Design the removable panel that covers one drive wheel on the side of a transfer cart; 60 a year.

Heights are from the floor, and lengths from the cart's middle. The panel fills the bay between the control cabinet, which ends at 330 mm, and a corner post, which begins at 1,022 mm. The frame beam's underside is at 460 mm. Leave at least 100 mm free above the floor.

It is held on tapped M8 holes at lengths of 395 and 997 mm and heights of 159 and 415 mm. Its outside should lie flush with the beam, 3 mm outside the faces that carry those holes. Wheel bearing caps and their bolts reach to within 6 mm behind it, at lengths of 550 to 750 mm and heights of 50 to 250 mm.

The motor behind needs at least 120 cm² of opening. Expect kicks and dust.

The bearing caps decide that this is a flat panel. A stiffening fold along the lower edge would run straight into them, so the stiffness has to come from thickness. I use 3.04 mm S235 sheet, which also brings the outside flush with the beam.

The panel is 671 x 344 mm. That leaves 1 mm to the corner post, 20 mm to the cabinet, about 1.5 mm under the beam and 115 mm above the floor. Four 9 mm holes give the M8 screws half a millimetre all round.

The air opening is an eye-shaped vent, about 280 x 192 mm, made of 172 round holes of 10 mm, staggered at 15 mm pitch. They open 135 cm², and still some 130 cm² under their paint. On a laser they need no tooling and take about three minutes a panel, which is cheap at 60 a year. Powder coat finishes it.

An eye cut out as brow, pupil and lid would be bolder, but its middle hangs on two strips 10 mm wide and about 70 mm long, which bend for good at some 200 N, and a kick exceeds that. A 39 mm brow and a 58 mm pupil also let a hand through to the turning tyre, 72 mm behind the panel. A round hole of 10 mm needs only 20 mm of distance to keep fingers safe (ISO 13857).

Between the holes the sheet runs through, 5 mm wide at the narrowest. Even with one hole of each of the 15 rows taken off the panel's height, 194 mm of sheet remain. Over the 602 mm between the screws they bend for good at about 465 N (4 x 70 N m / 0.602 m). A kick in the middle has by then pressed the panel against the bearing caps, 6 mm behind, which takes 220 N at most.

CAD program (CadQuery, mm):

```python
"""Side skirt. The origin is the panel's middle, 685.5 from the cart's middle and 287 above the floor; y is up, and x runs toward the cart's middle, so the corner post lies toward -x."""

import math
import cadquery as cq

SIDES = (-1, 1)  # signs for the lower and upper screw holes
PANEL_T = 3.04
CLEAR = {4: 4.5, 5: 5.5, 6: 6.6, 8: 9, 10: 11, 12: 13.5, 16: 17.5, 20: 22}  # clearance holes
DECK_L = 2200
OVERHANG = 15
HALF_X = DECK_L / 2 - OVERHANG
POST = 63
SKIRT_H, SKIRT_GAP, CABINET_BAY = 344, 1, 350
SKIRT_SCREW_Z = 128
SIDE_SKIRT_L = HALF_X - POST - SKIRT_GAP - CABINET_BAY
SIDE_SKIRT_X = CABINET_BAY + SIDE_SKIRT_L / 2
STRIP_W = 50
STRIP_XS = (395, HALF_X - POST - STRIP_W / 2)
VENT_HOLE, VENT_PITCH = 10, 15  # small enough to keep fingers off the tyre, with 5 mm of sheet between
VENT_ROWS = (5, 8, 11, 12, 13, 14, 19, 18, 17, 14, 13, 10, 9, 6, 3)  # holes in each row, from the lowest up; odd and even take turns, which staggers them


def eye_vent():
    """Round holes in staggered rows, which together have the outline of an eye."""
    rise = VENT_PITCH * math.cos(math.radians(30))
    return [((k - (count - 1) / 2) * VENT_PITCH, (row - (len(VENT_ROWS) - 1) / 2) * rise) for row, count in enumerate(VENT_ROWS) for k in range(count)]


skirt = (
    cq.Workplane("XY")
    .box(SIDE_SKIRT_L, SKIRT_H, PANEL_T, centered=(True, True, False))
    .edges("|Z")
    .fillet(2)
    .faces(">Z")
    .workplane(origin=(0, 0, PANEL_T))
    .pushPoints(eye_vent())
    .circle(VENT_HOLE / 2)
    .cutThruAll()
    .pushPoints([(SIDE_SKIRT_X - x, k * SKIRT_SCREW_Z) for x in STRIP_XS for k in SIDES])
    .circle(CLEAR[8] / 2)
    .cutThruAll()
)

result = skirt
```
